- Makes an even ring of light round the ear of a desktop robot; 20,000 a year.
- Datum: the ear's outer face; depths are measured inward from it, on the ear's axis.
- Housing: cup, 40.6 mm outside and 37.6 mm inside at its rim, which lies 3.8 mm deep.
- LED board: 34 mm round, front face 4.9 mm deep, loose in the housing. LEDs on it shine outward, past its edge.
- Two 2.2 × 9.5 mm screws, 11.5 mm either side of the axis, hold the whole ear to the head. Their heads are 4.2 mm wide and 1.8 mm high, and seat 3.5 mm deep.
- Cap: opaque disc, 32.2 mm wide and 1.2 mm thick, flush with the ear's face; it must hide the screws.
- Hands and cartons rub on this edge.

Light has to spread between single points, so the piece is moulded in diffusing polycarbonate, which also stands up to knocks on the edge.

Seen from outside it is a ring 4.3 mm wide, from the cap's recess at 32.4 mm to 41 mm. Its outer edge is rounded by 1.6 mm. Behind that, a spigot 1.25 mm thick drops 0.9 mm into the housing. It centres the ring and stands in the beams of the LEDs.

The middle is a 1.3 mm web, which closes the ear and gives the cap a floor. Two cups reach from it down to the board. The screws seat in them, so the same two screws clamp ring, board and housing to the head, and the board needs no fixing of its own. The screw heads end 1.7 mm deep, 0.4 mm under the cap. The cap can then be stuck on flat, and peeled off for repair.

CAD program (CadQuery, mm):

```python
"""Ear light ring. The diffuser; its two cups press the LED board into the housing."""

import math
import cadquery as cq

CLEAR = 2.5


def pair(a, b):
    return [(a, b), (-a, b)]


EAR_D = 41
EAR_CAP_D = 32.4
EAR_RING_BACK = -3.8
EAR_FLOOR = -5.9
EAR_SCREW = 11.5
EAR_SCREW_SEAT = -3.5
EAR_CAP_T = 1.2
EAR_BOARD_T = 1


def slope(length, draft):
    return length * math.tan(math.radians(draft))


r, cap, board = EAR_D / 2, EAR_CAP_D / 2, EAR_FLOOR + EAR_BOARD_T
screws = pair(EAR_SCREW, 0)

diffuser = (
    cq.Workplane("XZ")
    .polyline([
        (0, -EAR_CAP_T - 0.1),
        (cap, -EAR_CAP_T - 0.1),
        (cap, -0.1),
        (r - 0.1, -0.1),
        (r, EAR_RING_BACK),
        (r - 1.85, EAR_RING_BACK),
        (r - 1.85, -4.7),
        (r - 3.1, -4.7),
        (r - 3.2, -2.6),
        (0, -2.6),
    ])
    .close()
    .revolve(360, (0, 0, 0), (0, 1, 0))
    .faces(">Z")
    .edges(cq.selectors.RadiusNthSelector(-1))
    .fillet(1.6)
)

cup = cq.Solid.makeCone(7.2 / 2, 7.2 / 2 + slope(2.5, 1), 2.5)
for x, y in screws:
    diffuser = diffuser.union(cq.Workplane(obj=cup.translate(cq.Vector(x, y, board))))

for z, d in ((EAR_SCREW_SEAT, 4.8), (board, CLEAR)):
    diffuser = diffuser.cut(
        cq.Workplane("XY", origin=(0, 0, z)).pushPoints(screws).circle(d / 2).extrude(5)
    )

result = diffuser
```
